A thin steel strip covers the slot along the top of a linear axis. This part holds one end of the strip down; each axis needs two, so 600 a year.

Measured from the end of the strip and its centreline:
- The strip is 54 mm wide and 0.15 mm thick. Its middle lies on a flat metal tongue, 38.4 mm wide, and its edges on the axis's base, level with the tongue.
- At one end of the axis, a plate stands 8.5 mm above the tongue, right at the strip's end.
- The tongue has two M3 threads, 5 mm in and 15 mm to each side. The screws have low heads, 6 mm across and 0.8 mm high.
- At the end of its stroke, a slider's end cap reaches over this part, with 2.5 mm of room above the tongue across a width of 56 mm. In an overrun, a lip on the cap comes within 11 mm of the strip's end and almost touches the strip.
- Magnets hold the strip along its length, so the pull on its end is small. Dust and chips fall here.

Height decides this part. Strip, clamp and screw head must stay under 2.5 mm. With 0.91 mm sheet they come to 0.15 + 0.91 + 0.8 = 1.86 mm, which leaves 0.64 mm under the passing cap.

It is a flat bar of 304, laser-cut and tumbled, so that no burr scratches the strip. At 10 mm long it stops short of the cap's lip and still leaves 3.3 mm of metal on both sides of each 3.4 mm hole. Its outer edge is level with the strip's end, so at one end of the axis it meets the upright plate; the holes give it 0.2 mm of play each way to settle there. At 50 mm wide it presses on nearly the whole strip and stays inside its edges. The corners have a radius of 2 mm.

CAD program (build123d, mm):

```python
"""Strip clamp. x runs along the strip; the origin is the clamp's middle, 5 mm in from the strip's end, and z = 0 lies on the strip."""

from build123d import *

CLEAR = {2.5: 2.9, 3: 3.4, 4: 4.5, 5: 5.5}  # ISO 273 medium
COVER_T = 0.91
STRIP_CLAMP_L, STRIP_CLAMP_W, STRIP_CLAMP_R, STRIP_SCREW_Y = 10, 50, 2, 15

with BuildPart() as clamp:
    with BuildSketch():
        RectangleRounded(STRIP_CLAMP_L, STRIP_CLAMP_W, STRIP_CLAMP_R)
        with GridLocations(1, 2 * STRIP_SCREW_Y, 1, 2):
            Circle(CLEAR[3] / 2, mode=Mode.SUBTRACT)
    extrude(amount=COVER_T)

result = clamp.part
```
